Please design the push-on cap for the front of an enlarger lens. It keeps dust and fingers off the glass between printing sessions.

The lens ends in a rim 60 mm across and 5.3 mm wide, with straight flutes 0.4 mm deep. Its front edge is flat between 57.8 and 59.4 mm across. Behind the rim the lens narrows to 58 mm. The glass lies more than 10 mm inside the rim.

The cap should come off with 5 to 25 N, in one hand, often a damp one in the dark, and must not drop off when the 330 g lens is picked up by it. It may add at most 8 mm to the lens's length and be at most 75 mm across. The room is at 15 to 30 °C. We need 1,000 a year, and the surface should not show scratches.

A soft skirt with a bead inside grips the rim by friction. The bead is 59.5 mm across, 0.5 mm tight, so the skirt stretches by 0.8%. I estimate 7 to 18 N to pull it off, still to be tested; the lens weighs only 3.2 N. A lead-in of 13° runs from the mouth to the bead.

LDPE takes this stretch again and again, and lets the bead be stripped off the mould's core, helped by a ramp behind it. The sleeve that forms the skirt's outside draws back first, so that the skirt can swell.

The skirt is 4.8 mm deep and covers most of the rim. The face is 1.5 mm thick, and the cap adds 2.2 mm to the lens.

A ribbed edge 65.6 mm across, with 360 fine grooves, gives damp fingers a hold and hides the parting line. A raised bead surrounds the pebbled face, whose grain hides scratches.

The part in FreeCAD (millimetres):

```python
"""Cap."""

from math import cos, degrees, radians, sin, sqrt, tan
import FreeCAD as App
import Part
from FreeCAD import Vector

EDGE, SMALL_EDGE = 0.3, 0.2  # small rounds and margins
CAP_R, CAP_RIB_R, CAP_FIELD_R, CAP_BEAD_R = 32, 32.8, 29.4, 31.4
CAP_RIB_Z, CAP_LEDGE_Z, CAP_FACE_Z, CAP_TOP_Z = 4.2, 5.8, 6.3, 7
CAP_RIBS, CAP_RIB_DEPTH, CAP_RIB_W, CAP_BEAD_ROUND = 360, 0.2, 0.4, 0.6
CAP_IN_R, CAP_WALL, CAP_DRAFT, CAP_CORNER = 30.3, 1.5, 0.1, 0.5
GRIP_R, GRIP_Z, GRIP_RAMP = 29.75, 1.5, 1.1  # an inner bead, 0.5 tight on the knurl, holds by friction
CAP_MOUTH_R = 30.1  # a shallow lead-in runs from the mouth to the bead
PEBBLES, PEBBLE_R, PEBBLE_T = 1200, 0.6, 0.2
GOLDEN_ANGLE = 180 * (3 - sqrt(5))


def polar(r, angle, z=0):
    return Vector(r * cos(radians(angle)), r * sin(radians(angle)), z)


def toothed(r, teeth, depth, width, z):
    """The corners of an outline of radius r with evenly spaced vee grooves."""
    half = degrees(width / 2 / r)
    return [polar(r - cut, (k + 0.5) * 360 / teeth + side, z) for k in range(teeth) for side, cut in ((-half, 0), (0, depth), (half, 0))]


def rounded(corners):
    """A closed wire in the XZ plane through corners (x, z, round), the first one sharp."""
    points = [Vector(x, 0, z) for x, z, _ in corners]
    edges = []
    last = points[0]
    for i in range(1, len(points)):
        point, r = points[i], corners[i][2]
        if r == 0:
            edges.append(Part.LineSegment(last, point).toShape())
            last = point
            continue
        back = (points[i - 1] - point).normalize()
        ahead = (points[(i + 1) % len(points)] - point).normalize()
        half = back.getAngle(ahead) / 2
        start = point + back * (r / tan(half))
        middle = point + (back + ahead).normalize() * (r / sin(half) - r)
        end = point + ahead * (r / tan(half))
        edges.append(Part.LineSegment(last, start).toShape())
        edges.append(Part.Arc(start, middle, end).toShape())
        last = end
    edges.append(Part.LineSegment(last, points[0]).toShape())
    return Part.Wire(edges)


def smooth_cap():
    ceiling = CAP_FACE_Z - CAP_WALL
    section = rounded([
        (0, ceiling, 0), (CAP_IN_R - CAP_DRAFT, ceiling, CAP_CORNER), (CAP_IN_R - CAP_DRAFT / 2, GRIP_Z + GRIP_RAMP, 0),
        (GRIP_R, GRIP_Z, SMALL_EDGE), (CAP_MOUTH_R, 0, EDGE), (CAP_R - CAP_DRAFT, 0, EDGE),
        (CAP_R, CAP_RIB_Z, 0), (CAP_BEAD_R, CAP_RIB_Z, 0), (CAP_BEAD_R, CAP_LEDGE_Z, 0), (CAP_BEAD_R - CAP_DRAFT, CAP_TOP_Z, CAP_BEAD_ROUND),
        (CAP_FIELD_R + EDGE, CAP_TOP_Z, CAP_BEAD_ROUND), (CAP_FIELD_R, CAP_FACE_Z, 0), (0, CAP_FACE_Z, 0),
    ])
    cap = Part.Face(section).revolve(Vector(0, 0, 0), Vector(0, 0, 1), 360)
    # ribbed edge
    height = CAP_LEDGE_Z - CAP_RIB_Z
    teeth = toothed(CAP_RIB_R, CAP_RIBS, CAP_RIB_DEPTH, CAP_RIB_W, CAP_RIB_Z)
    ribs = Part.Face(Part.makePolygon(teeth + teeth[:1])).extrude(Vector(0, 0, height))
    ribs = ribs.cut(Part.makeCylinder(CAP_IN_R + EDGE, height, Vector(0, 0, CAP_RIB_Z)))
    return cap.fuse(ribs)


body = smooth_cap()

corners = [polar(PEBBLE_R, -k * 360 / 5, CAP_FACE_Z) for k in range(5)]  # clockwise, as the holes in the field run
tip = Vector(0, 0, CAP_FACE_Z + PEBBLE_T)
reach = CAP_FIELD_R - PEBBLE_R - SMALL_EDGE
places = [App.Placement(polar(reach * sqrt((k + 0.5) / PEBBLES), k * GOLDEN_ANGLE), App.Rotation(Vector(0, 0, 1), k * k)) for k in range(PEBBLES)]

bases, sides = [], []
for place in places:
    ring = [place.multVec(corner) for corner in corners]
    top = place.multVec(tip)
    bases.append(Part.makePolygon(ring + ring[:1]))
    for a, b in zip(ring, ring[1:] + ring[:1]):
        sides.append(Part.Face(Part.makePolygon([b, a, top, b])))

field = min(body.Faces, key=lambda face: face.CenterOfMass.distanceToPoint(Vector(0, 0, CAP_FACE_Z)))
others = [face for face in body.Faces if not face.isSame(field)]
ground = field.copy()
ground.cutHoles(bases)

shell = Part.Shell([ground] + others + sides)
result = Part.Solid(shell)
Part.show(result)
```
